When somebody steps on the front corner of the sweeper's brush guard, the shelf under that corner must not sag. Your part hangs the shelf from the chassis floor plate above it.

Measure y backward from the machine's front datum and z up from the floor. The floor plate's underside is at z = 400 mm and its front edge, at this spot, at y = 138. The shelf's top face is at z = 208 where y = 0 and climbs rearward at 10 degrees. It offers metal from y = −28 to 61.

The 800 N foot lands outside the shelf, and levered over the other supports it pulls down here with up to 2.3 kN. Splashing water and grit reach the part. One goes on each side, 400 a year.

The shelf lies well ahead of the floor plate's edge, so the stay has to lean forward as well as hang. That makes it a small bracket in bending and not a simple tie.

A flat plate on edge suits this: 6.35 mm S235, laser cut and welded at both ends. Its top is 65 mm long, from y = 140 to 205, just behind the floor plate's edge. Its foot is 62 mm long, cut to the shelf's 10 degrees so that the weld has no gap.

The foot's middle is 161 mm ahead of the top's middle. The weakest section lies just under the top weld, where the leaning plate is only 48.7 mm across and the pull of 2.3 kN acts 147 mm ahead: 338,000 / 2,510 mm³ = 135 MPa. The pull along the plate adds 6 MPa, and the 141 MPa in all stays under the 235 MPa at which S235 yields. The plate is thin sideways, so it relies on the shelf and its other supports to keep it upright.

The part in OpenSCAD (millimetres):

```openscad
// Corner stay, drawn lying flat: x here is the brief's y, y here is the brief's z, and the thickness runs along z.

$fn = 96;

RAKE = 10;     // the guard and its shelf climb rearward at RAKE degrees
RAKE_Z = 165;  // the height of the guard's rim at y = 0
GUARD_H = 36;
T6 = 6.35;
FLOOR_Z = 400;

// Upright y and z of a point on the rake.
function raked(y, z) = [
    y * cos(RAKE) - z * sin(RAKE),
    RAKE_Z + y * sin(RAKE) + z * cos(RAKE)
];

module plate() {
    linear_extrude(height = T6)
        polygon([
            raked(-12, GUARD_H + T6),
            raked(50, GUARD_H + T6),
            [205, FLOOR_Z],
            [140, FLOOR_Z]
        ]);
}

plate();
```
